An operator changes a transformer's voltage setting by lifting a handle, turning it in 45° steps and dropping it into the next hole. Design that handle; we need 300 a year, for outdoor use.

Heights count from the dial, on which it rests. The shaft is 11.9 mm square up to 38 mm. There a 34 mm cap ends the lift of 8 mm; its sleeve, 27.9 mm across, hangs down to 21 mm and has to guide the handle. Inside the sleeve a 22 mm spring, 26 mm long as fitted, presses the handle down.

A grooved pin, 6 x 20 mm, must stand out 6 mm below, at 34 mm radius, to enter the dial's five holes, which span 180°. Tick marks lie at 42 mm radius.

A screwed guard, 93 mm inside, closes over it. The guard's inner ring, 40 to 51 mm across, comes down to 31 mm: it must pass a seated handle and meet a raised one. Lifting takes 35 N, turning 2 N m.

The handle must lift straight, show its setting and block the guard when it is half set. Its height settles the last point. At 30 mm it passes 1 mm under the guard's ring. With the pin standing on the dial between two holes it is 6 mm higher, and its wings meet the ring.

The wings reach 42 and 38 mm from the axis, inside the guard's 46.5. The longer one holds the pin and points to the tick. At the two end settings, 180° apart, the shorter one points to the opposite end's tick, and 4 mm of length alone wouldn't clearly tell the wings apart. So the top of the longer wing has an engraved arrow, 15 mm long and 0.5 mm deep, pointing outward and filled with paint. It starts 26 mm from the axis, just outside the guard's ring, which would otherwise rub on the paint when it meets a half-set handle. The pin's seat is 15 mm deep, for the 14 mm of it that stay inside.

A 12 mm square hole takes the torque over the lowest 12 mm. Above it, a pocket 28 mm across and 18 deep seats the spring and slides on the sleeve, so the handle is guided at both ends.

For the 35 N lift, the top 6 mm of the wings overhang by 3 mm on each side. Fingers hook under this lip, 24 mm above the dial.

I mill it from aluminium 6061-T6 and broach the square.

The part in build123d (millimetres):

```python
"""Tap handle. Its nose carries the index pin, and points to the tick of the tap that is set.

z = 0 lies 20 mm under the dial, on which the handle rests.
"""

import math
from build123d import *

GLAND_TOP = 20
INDEX_R = 34
TICK_R = 42
HANDLE_TOP = 50
HANDLE_SEAT = 32
HANDLE_HUB_R = 17
HANDLE_POCKET_D = 28
SQUARE = 12
HANDLE_LIP, HANDLE_LIP_H = 3, 6  # the fingers lift it under this lip
INDEX_PIN_D = 6
PIN_SEAT_L = 15
ARROW_TAIL_R, ARROW_TIP_R, ARROW_DEPTH = 26, 41, 0.5  # engraved outside the guard's ring, and filled with paint
ARROW_CORNER_R = 0.5  # left by a 1 mm cutter
MOUTH_CHAMFER = 0.4
DRILL_POINT = 140
DOWN = (Align.CENTER, Align.CENTER, Align.MAX)
CUT = Mode.SUBTRACT
FLIP = Rot(180, 0, 0)


class Bevel(float):
    """The size of a chamfer, in the place of a corner's radius."""


EDGE = Bevel(0.5)
MOUTH = Bevel(MOUTH_CHAMFER)


def outline(points, plane=Plane.XY):
    """A closed outline through (u, v), or (u, v, size) where the corner is rounded or chamfered."""
    with BuildSketch(plane) as s:
        Polygon(*[p[:2] for p in points], align=None)
        for u, v, size in (p for p in points if len(p) == 3):
            (chamfer if isinstance(size, Bevel) else fillet)(s.vertices().sort_by_distance((u, v, 0))[0], float(size))
    return s.sketch


def half_section(points):
    """The (r, z) outline of a round piece."""
    return outline(points, Plane.XZ)


def point_depth(d):
    """How far a drill's point runs ahead of its full diameter."""
    return d / 2 / math.tan(math.radians(DRILL_POINT / 2))


def drilled(d, depth):
    """The room of a blind hole, from z = 0 down to the drill's point."""
    with BuildPart() as p:
        revolve(half_section([(0, 0), (d / 2, 0), (d / 2, -depth), (0, -depth - point_depth(d))]), Axis.Z)
    return p.part


def handle_outline(lip):
    """The hub and its two wings, which are wider by that lip on each side."""
    root, tip = 10 + lip, 7 + lip
    with BuildSketch() as s:
        add(outline([(-tip, -TICK_R, tip - 2), (tip, -TICK_R, tip - 2), (root, 0), (tip, 38, tip - 2), (-tip, 38, tip - 2), (-root, 0)]))
        Circle(HANDLE_HUB_R)
        fillet([v for v in s.vertices() if 5 < abs(v.Y) < 20], 6)
    return s.sketch


def arrow_outline():
    """The arrow on the longer wing: it tells the wings apart at the two end settings."""
    r = ARROW_CORNER_R
    point = -ARROW_TIP_R - r * (math.sqrt(2) - 1)  # the rounding brings the tip back to its radius
    barb = point + 6
    return outline([(0, point, r), (6, barb, r), (1.5, barb), (1.5, -ARROW_TAIL_R, r), (-1.5, -ARROW_TAIL_R, r), (-1.5, barb), (-6, barb, r)])


def up(z):
    return Pos(0, 0, z)


with BuildPart() as p:
    extrude(up(GLAND_TOP) * handle_outline(0), HANDLE_TOP - HANDLE_LIP_H - GLAND_TOP)
    extrude(up(HANDLE_TOP - HANDLE_LIP_H) * handle_outline(HANDLE_LIP), HANDLE_LIP_H)
    chamfer(p.edges().group_by(Axis.Z)[-1], EDGE)
    with Locations((0, 0, HANDLE_TOP)):
        Hole(HANDLE_POCKET_D / 2, HANDLE_TOP - HANDLE_SEAT)
        Box(SQUARE, SQUARE, HANDLE_TOP, align=DOWN, mode=CUT)
    with Locations(Pos(0, -INDEX_R, GLAND_TOP) * FLIP):
        add(drilled(INDEX_PIN_D, PIN_SEAT_L), mode=CUT)
        Cone(INDEX_PIN_D / 2, INDEX_PIN_D / 2 + MOUTH, MOUTH, align=DOWN, mode=CUT)
    extrude(up(HANDLE_TOP) * arrow_outline(), ARROW_DEPTH, both=True, mode=CUT)

result = p.part
```
